- Holds the motor that drives a sampler's long belt axis, inside a hollow beam, and carries the axis's home sensor. 500 a year.
- Datum: top of the beam's floor, under the motor's axis. The floor is 6.5 mm thick and can be reached from below.
- Motor: 42.3 square, axis level and 22 above the floor, pilot 22, four M3 threads on a 31 square. Its pulley starts 5.5 ahead of the motor's face.
- Belt: 15 ahead of that face. It pulls the shaft toward -x with up to 90 N.
- Sensor: 25 x 8, lying along x from -55 to -30 and centred on the plane of the motor's face. Its seat is 20 above the floor, its M3 screw at x = -49.
- Room: the beam's end cap is at x = +24. A carriage passes 43.5 above the floor, and its lug, 28 above the floor, comes as far as x = -27.

The motor's underside is only 0.85 above the floor, so no foot fits beneath it. I put the foot beside it: a block 33 long and 20 high, whose top is the sensor's seat. Two M4 screws come up into it through the beam's floor.

The motor plate is 4 thick with countersunk screws, which keeps it clear of the pulley at 5.5. It ends 42.5 above the floor, 1 under the carriage.

The weakest section is the neck between foot and motor, 20 x 4. The belt runs 13 ahead of the plate's middle and 12 above the neck's. The 90 N therefore gives about 22 MPa from the first lever and 4 from the second, plus 1 of plain compression. That is 27 MPa, far below the yield of 6061.

It is milled in one piece from the motor's side, then faced and countersunk from the pulley's. The inner corner above the foot has a radius of 4 for the cutter.

CAD program (CadQuery, mm):

```python
"""X motor bracket. The origin is the middle of the beam's underside: the brief's datum lies at x = 228, z = 6.5, and the motor's face at y = -12, looking toward -y."""

import cadquery as cq

PITCH = {3: 0.5, 4: 0.7}
CLEARANCE = {3: 3.4}
LEAD_IN = 0.4  # the chamfer at the mouth of every fit
SUNK_HEAD = 6.72

MOTOR_HOLES = 31
MOTOR_PILOT = 22
MOTOR_PLATE = 4
SENSOR_X = (-6, 19)
SENSOR_GRIP = 3
SENSOR_SCREW = 6
BEAM_FLOOR = 6.5
X_MOTOR_X = 228
X_MOTOR_Y = -12
X_BELT_Z = 28.5
X_FOOT_BACK = 2
X_MOTOR_FOOT, X_MOTOR_FOOT_TOP, X_BRACKET_SCREWS_X = (173, 206), 26.5, 195  # the motor bracket's foot is the home sensor's seat
X_BRACKET_SCREW = 16


def tapped(body, face, points, d, length):
    """Threads for screws that reach length into the face, with the tap drill's run-out below."""
    pitch = PITCH[d]
    depth = round(length + 1.6 * pitch, 1)
    return (
        body.copyWorkplane(face).pushPoints(points).hole(d, depth)
        .copyWorkplane(face).pushPoints(points).hole(round(d - pitch, 2), depth + round(1.6 * pitch, 1))
    )


half = 20.5
plate = (
    cq.Workplane("XZ", origin=(0, X_MOTOR_Y, 0))
    .polyline([
        (X_MOTOR_FOOT[0], BEAM_FLOOR),
        (X_MOTOR_X + half, BEAM_FLOOR),
        (X_MOTOR_X + half, X_BELT_Z + half),
        (X_MOTOR_X - half, X_BELT_Z + half),
        (X_MOTOR_X - half, X_MOTOR_FOOT_TOP),
        (X_MOTOR_FOOT[0], X_MOTOR_FOOT_TOP),
    ])
    .close()
    .extrude(MOTOR_PLATE)
    .edges("|Y and >Z").fillet(3)
    .edges(cq.selectors.NearestToPointSelector((X_MOTOR_X - half, X_MOTOR_Y - MOTOR_PLATE / 2, X_MOTOR_FOOT_TOP))).fillet(4)
)
foot = cq.Workplane("XY", origin=(X_MOTOR_FOOT[0], X_MOTOR_Y, BEAM_FLOOR)).box(
    X_MOTOR_FOOT[1] - X_MOTOR_FOOT[0], X_FOOT_BACK - X_MOTOR_Y, X_MOTOR_FOOT_TOP - BEAM_FLOOR, centered=False
)
bracket = plate.union(foot)

# The bore that centres the motor's spigot, with 0.1 of play
pilot = MOTOR_PILOT + 0.1
bracket = (
    bracket.copyWorkplane(cq.Workplane("ZX", origin=(X_MOTOR_X, X_MOTOR_Y, X_BELT_Z)))
    .cskHole(pilot, pilot + 2 * LEAD_IN, 90)
)

# Countersunk screw holes of the stepper's plate
bracket = (
    bracket.copyWorkplane(cq.Workplane("XZ", origin=(X_MOTOR_X, X_MOTOR_Y - MOTOR_PLATE, X_BELT_Z)))
    .rarray(MOTOR_HOLES, MOTOR_HOLES, 2, 2)
    .cskHole(CLEARANCE[3], SUNK_HEAD, 90)
)

# Threads for the beam's screws, from below, and for the home sensor's, from above
underside = cq.Workplane("YX", origin=(X_BRACKET_SCREWS_X, -6, BEAM_FLOOR))
bracket = tapped(bracket, underside, [(0, -5.5), (0, 5.5)], 4, X_BRACKET_SCREW - BEAM_FLOOR)
sensor_seat = cq.Workplane("XY", origin=(X_MOTOR_FOOT[0] - SENSOR_X[0], X_MOTOR_Y, X_MOTOR_FOOT_TOP))
bracket = tapped(bracket, sensor_seat, [(0, 0)], 3, SENSOR_SCREW - SENSOR_GRIP)

result = bracket
```
